- Carries a thin folding blade across a booklet maker and moves up and down with a yoke, 56 mm in all.
- Datum: the bar's lengthwise axis and the machine's middle.
- Yoke plates: inner faces 469 mm apart. Each has two 5.5 mm holes on the axis line, 8 mm above and below it.
- Blade: 0.5 mm thick, 310 mm wide. Its back lies 7.5 mm to one side of the axis; M4 clearance holes at 0, ±70 and ±140 mm, level with the axis. Its edge is 48.5 mm above.
- The bar passes through wall openings 19 mm wide and 90 mm long, travel included.
- Load: up to 75 N sideways on the blade's edge. The edge's line may shift by 0.2 mm through the bar's bending.
- Dry room, paper dust; 300 a year.

Stiffness sideways decides this bar, as the load is small. Bright S235 flat of 15 x 30 mm, on edge, bends by 0.09 mm under 75 N at mid-span: 75 × 469³ / (48 × 210,000 × 8,437). A 10 mm bar would bend by 0.31 mm, over the limit.

The section leaves 2 mm to each side of the wall openings, and 2 mm above and below at the ends of the stroke.

The load on the blade's edge also twists the bar, with 75 × 48.5 = 3.6 N m. Each end therefore has two M5 threads, 16 mm apart; one alone would resist by friction only. Five M4 threads go right through the bar and hold the blade flat along its width.

The flat is stock size, so it only needs sawing to 469 mm, drilling and tapping in a jig, and zinc plating. No face has to be milled.

The part in OpenSCAD (millimetres):

```openscad
// Knife bar.

$fn = 96;

M4 = 4;
M5 = 5;
M5_TAP = 4.2;
THREAD_DEPTH = 12;
INSIDE = 404;
BAR_T = 15;
BAR_W = 30;
BAR_FIX = [-8, 8];
KNIFE_FIX = [-140, -70, 0, 70, 140];
SLIDE_OUT = 32.5;

eps = 0.01;

// Blind M5 thread that goes down from z = 0, with the tap drill 3 deeper.
module tapped() {
    translate([0, 0, -THREAD_DEPTH])
        cylinder(d = M5, h = THREAD_DEPTH + eps);
    translate([0, 0, -THREAD_DEPTH - 3])
        cylinder(d = M5_TAP, h = THREAD_DEPTH + 3);
}

// Flat bar on edge along y, with two threads in each end.
module bar(length) {
    difference() {
        cube([BAR_T, length, BAR_W], center = true);
        for (end = [1, -1], z = BAR_FIX)
            translate([0, end * length / 2, z])
                rotate([-90 * end, 0, 0])
                    tapped();
    }
}

difference() {
    bar(INSIDE + 2 * SLIDE_OUT);
    for (y = KNIFE_FIX)
        translate([0, y, 0])
            rotate([0, 90, 0])
                cylinder(d = M4, h = BAR_T + 2 * eps, center = true);
}
```
